Grain samples and air pass through a telescopic line in which a polished 40 mm stainless tube slides inside a fixed 50 mm one. This part closes the fixed tube's open end, guides the sliding tube and holds the seal round it.

From the fixed tube's end there are 90 mm ahead before the cross bar under the sliding tube's clamp arrives, its top 31 mm below the tube's axis, and 100 mm before the clamp itself. Up to the bar there are 40 mm of radius all round. The seal is a bought ring, 40 × 50 × 7 mm, with lips that must face outward to wipe dust off. A worm drive clip for 50 to 70 mm is at hand. The stroke is 1,219 mm at 180 mm/s, unlubricated, with 0.25 bar across the seal. It must come off for a new seal. The need is 160 a year.

A dry tube sliding through dust wants a plastic that runs without grease. I turn this part from acetal rod, 64 mm in diameter and 80 mm long.

One end is a socket 30 mm deep, bored 49.9 mm so that it grips the 50 mm tube. A 2 mm slit across it lets the clip draw it tight. The slit is only 24 mm long, so the last 6 mm of the socket remain a closed ring and air cannot leak along the cut.

Beyond the socket the bore is 40.3 mm, and 36 mm of it guides the tube before the seal. The seal's groove is 50 mm in diameter and 8 mm wide, near the outer end, so dirt is wiped off before it reaches the guide. About 7 mm of wall remains over both socket and groove. The gland stands 50 mm ahead of the fixed tube, which leaves 40 mm to the cross bar.

CAD program (build123d, mm):

```python
"""Tube gland. The socket's mouth is at z = 0, the fixed tube ends at z = 30, and the sliding tube leaves toward +z."""

from build123d import *

AIR_D = 50
LINE_D = 40
GLAND_D, GLAND_L, GLAND_SOCKET = 64, 80, 30
GLAND_SLIT, GLAND_SLIT_L = 2, 24
GLAND_GRIP = 0.1
GLAND_PLAY = 0.3
GROOVE_D = 50
GROOVE_W = 8
GROOVE_AT = 66
UP = (Align.CENTER, Align.CENTER, Align.MIN)


def turned(*corners):
    """A solid of revolution about z through corners (radius, z)."""
    with BuildPart() as part:
        with BuildSketch(Plane.XZ):
            Polygon(*corners, align=None)
        revolve(axis=Axis.Z)
    return part.part


GLAND_SOCKET_D, GLAND_BORE = AIR_D - GLAND_GRIP, LINE_D + GLAND_PLAY

socket, bore, r = GLAND_SOCKET_D / 2, GLAND_BORE / 2, GLAND_D / 2
with BuildPart() as gland:
    add(turned((socket + 1, 0), (r, 0), (r, GLAND_L - 2), (r - 2, GLAND_L), (bore + 1, GLAND_L), (bore, GLAND_L - 1),
               (bore, GROOVE_AT + GROOVE_W), (GROOVE_D / 2, GROOVE_AT + GROOVE_W),
               (GROOVE_D / 2, GROOVE_AT), (bore, GROOVE_AT), (bore, GLAND_SOCKET), (socket, GLAND_SOCKET), (socket, 1)))
    Box(2 * GLAND_D, GLAND_SLIT, GLAND_SLIT_L, align=UP, mode=Mode.SUBTRACT)  # the clip draws the socket onto the air tube

result = gland.part
```
